Four driving wheels slide as one cluster on the input shaft of a milling machine's gearbox. Design the sleeve that holds them together.

Measured from its front end, the smallest pair meshes at 0 to 10 mm. The driven wheel there has 69 teeth of module 2.5, and its axis is 115 mm away. Three finished wheels with 49.98 mm bores sit at 22 to 42, 66 to 86 and 88 to 108. Each has one keyway for an 8 x 7 x 20 key. A shift fork, with jaws 50.2 mm wide, reaches round the sleeve between 42 and 66.

The shaft's six straight splines are 26 mm inside, 30 outside and 6 wide. It turns at 1440 rpm with 26.5 N m, and up to 58 N m when the motor starts. Gears are shifted by hand with the motor stopped; oil reaches all parts.

Quantity: 200 a year.

The smallest wheel decides the layout. At 115 mm from a wheel of 69 teeth it has 23 teeth, and its roots are 51.25 mm across. Round a 50 mm bore only 0.6 mm would remain, so these teeth are cut on the sleeve itself.

Behind them the sleeve is 50 mm throughout. The other three wheels go on from the rear, one after another, and the fork runs on the same ground surface.

One key a wheel is enough: 58 N m / 25 mm = 2.3 kN, or 64 MPa on 12 x 3 mm of flank. The keyseats leave 5.9 mm over the spline slots.

At starting torque the small teeth take 58 N m / 28.75 mm = 2.0 kN, which is about 240 MPa at the root. That and the knocks of shifting call for 16MnCr5, turned, broached, hobbed and case-hardened. The tooth tips are chamfered by 1 mm at both ends, and the splines have sliding play.

CAD program (build123d, mm):

```python
"""Quad hub."""

import math
from build123d import *

UP = (0, 0, 1)
CUT = Mode.SUBTRACT
HERE = Location()


def up(z, flip=False):
    """A step along a seat's axis; flip turns the piece over."""
    return Pos(0, 0, z) * Rot(180 * flip, 0, 0)


def polar(radius, angle):
    return radius * math.cos(math.radians(angle)), radius * math.sin(math.radians(angle))


KEYS = {6: (6, 3.5, 2.8), 8: (7, 4, 3.3), 20: (12, 7.5, 4.9)}  # DIN 6885 by width: height, depth in the shaft, in the hub
KEY_LENGTH = 20
INPUT_SPLINE = (26, 30, 6)
RUN = 0.05
SPLINE_PLAY = 0.12
SPLINE_CHAMFER = 0.5
MAIN_MODULE = 2.5
QUAD_TEETH = ((23, 69), (35, 57), (43, 49), (29, 63))  # sliding on the input shaft, fixed on the second
QUAD_WIDE = 20
GEAR_FACE, NEUTRAL = 10, 2  # the width of each pair's teeth; one pair is so far out of mesh before the next comes in
QUAD_STEP = 2 * GEAR_FACE + NEUTRAL


def outline(points):
    """A sketch through the corners (u, v) or (u, v, radius)."""
    corners, path = [Vector(p[0], p[1]) for p in points], []
    for k, (point, here) in enumerate(zip(points, corners)):
        if len(point) < 3:
            path.append((here,))
            continue
        before, after = (corners[k - 1] - here).normalized(), (corners[(k + 1) % len(corners)] - here).normalized()
        half = math.acos(before.dot(after)) / 2
        leg = point[2] / math.tan(half)
        path.append((here + before * leg, here + (before + after).normalized() * (point[2] / math.sin(half) - point[2]), here + after * leg))
    return joined(path)


def joined(path):
    """A face bounded by corners and three-point arcs, with straight lines between them."""
    edges = []
    for this, following in zip(path, path[1:] + path[:1]):
        if len(this) == 3:
            edges.append(Edge.make_three_point_arc(*this))
        if (Vector(this[-1]) - Vector(following[0])).length > 1e-5:
            edges.append(Edge.make_line(this[-1], following[0]))
    return Face(Wire(edges))


def span(size):
    return size if isinstance(size, tuple) else (-size, size)


def across(axis, at):
    return {"X": Plane.YZ.offset(at), "Y": Plane.XZ.offset(-at), "Z": Plane.XY.offset(at)}[axis].location


def prism(axis, points, length, mode=Mode.ADD, seat=HERE):
    """An outline extruded along X (y, z), Y (x, z) or Z (x, y). length: (from, to), or a half length."""
    start, end = sorted(span(length))
    place = seat * across(axis, end if axis == "Y" else start)
    extrude(outline(points).moved(place), end - start, dir=Plane(place).z_dir, mode=mode)


def oblong(u, v, r=0):
    (u0, u1), (v0, v1) = span(u), span(v)
    return [(a, b, r) if r else (a, b) for a, b in ((u0, v0), (u1, v0), (u1, v1), (u0, v1))]


def block(x, y, z, r=0, axis="Z", mode=Mode.ADD, seat=HERE):
    """A box between limits, its edges along the axis rounded by r."""
    u, v, length = {"X": (y, z, x), "Y": (x, z, y), "Z": (x, y, z)}[axis]
    prism(axis, oblong(u, v, r), length, mode, seat)


def pattern(solid, seats, mode):
    add([solid.moved(seat) for seat in (seats if isinstance(seats, list) else [seats])], mode=mode)


def turned(points, seats=HERE, mode=Mode.ADD):
    """A profile (radius, z) revolved about each seat's axis."""
    pattern(Solid.revolve(outline(points).moved(Plane.XZ.location), 360, Axis.Z), seats, mode)


def stepped(start, *steps, hole=0, edge=0.5, seats=HERE, mode=Mode.ADD):
    """A shaft or bore from start, in steps of (diameter, up to z); a shaft is chamfered at both ends."""
    edge, points, z = edge * (mode != CUT), [], start
    for d, end in steps:
        points, z = points + [(d / 2, z), (d / 2, end)], end
    if edge:
        points = [(points[0][0] - edge, start), (points[0][0], start + edge), *points[1:-1], (points[-1][0], z - edge), (points[-1][0] - edge, z)]
    r, lead_in = hole / 2, edge * (hole > 0)
    turned([(r + lead_in, start), *points, (r + lead_in, z), *([(r, z - lead_in), (r, start + lead_in)] if lead_in else [])], seats, mode)


def key_at(d, z, wide=8):
    """Where a parallel key lies in a shaft."""
    return Pos(d / 2 - KEYS[wide][1], 0, z) * Rot(0, 90, 0)


def keyseat(d, z, wide=8, length=KEY_LENGTH, angle=0):
    block(length / 2, wide / 2, (0, KEYS[wide][0]), wide / 2, mode=CUT, seat=Rot(0, 0, angle) * key_at(d, z, wide))


def spline(size, z0, z1, fit=0, mode=Mode.ADD):
    """Six straight-sided splines, centred on the minor diameter. A hub's lands are chamfered, and one that slides has more play at tips and flanks."""
    play, edge = SPLINE_PLAY if fit > 0 else fit, SPLINE_CHAMFER * (mode == CUT)
    minor, major, half = ((s + more) / 2 for s, more in zip(size, (fit, play, play)))
    tip, foot, root = (math.degrees(math.asin(v / r)) for v, r in ((half, major), (half, minor + edge), (half + edge, minor)))
    path = []
    for a in range(0, 360, 60):
        crest, land = tuple(polar(major, a + b) for b in (-tip, 0, tip)), tuple(polar(minor, a + b) for b in (root, 30, 60 - root))
        path += [crest, (polar(minor + edge, a + foot),), land, (polar(minor + edge, a + 60 - foot),)] if edge else [crest, land]
    extrude(joined(path).moved(up(z0)), z1 - z0, dir=UP, mode=mode)


def flank(module, count, thin=0.06):
    """Three points of a 20 degree involute flank: (radius, angle from the tooth's middle)."""
    pitch = module * count / 2
    base = pitch * math.cos(math.radians(20))
    involute = lambda r: math.tan(math.acos(base / r)) - math.acos(base / r)
    half = (math.pi / 2 - thin) / count + involute(pitch)
    return [(r, math.degrees(half - involute(r))) for r in (max(base, pitch - 1.25 * module), pitch, pitch + module)]


def gear_outline(module, count, thin=0.06, rise=0):
    side, root, path = [(r + rise, a * (r / (r + rise))) for r, a in flank(module, count, thin)], module * (count / 2 - 1.25) + rise, []
    for k in range(count):
        a = 360 * k / count
        path += [(polar(root, a - side[0][1]),), tuple(polar(r, a - b) for r, b in side), tuple(polar(r, a + b) for r, b in reversed(side)), (polar(root, a + side[0][1]),)]
    return joined(path)


def teeth(module, count, z0, z1, edge=0):
    """A spur gear's disc, with a tooth on +x; edge chamfers the tips of a gear that slides into mesh."""
    extrude(gear_outline(module, count).moved(up(z0)), z1 - z0, dir=UP)
    if edge:
        tip = module * (count / 2 + 1)
        turned([(tip - 2 * edge, z0 - edge), (tip + 2 * edge, z0 - edge), (tip + 2 * edge, z1 + edge), (tip - 2 * edge, z1 + edge),
                (tip + edge, z1 - 2 * edge), (tip + edge, z0 + 2 * edge)], mode=CUT)


with BuildPart() as hub:
    teeth(MAIN_MODULE, QUAD_TEETH[0][0], 0, GEAR_FACE, edge=1)
    stepped(1, (50, 5 * QUAD_STEP))
    spline(INPUT_SPLINE, 0, 5 * QUAD_STEP, RUN, CUT)
    for k in (1, 3, 4):
        keyseat(50, k * QUAD_STEP + QUAD_WIDE / 2)

result = hub.part
```
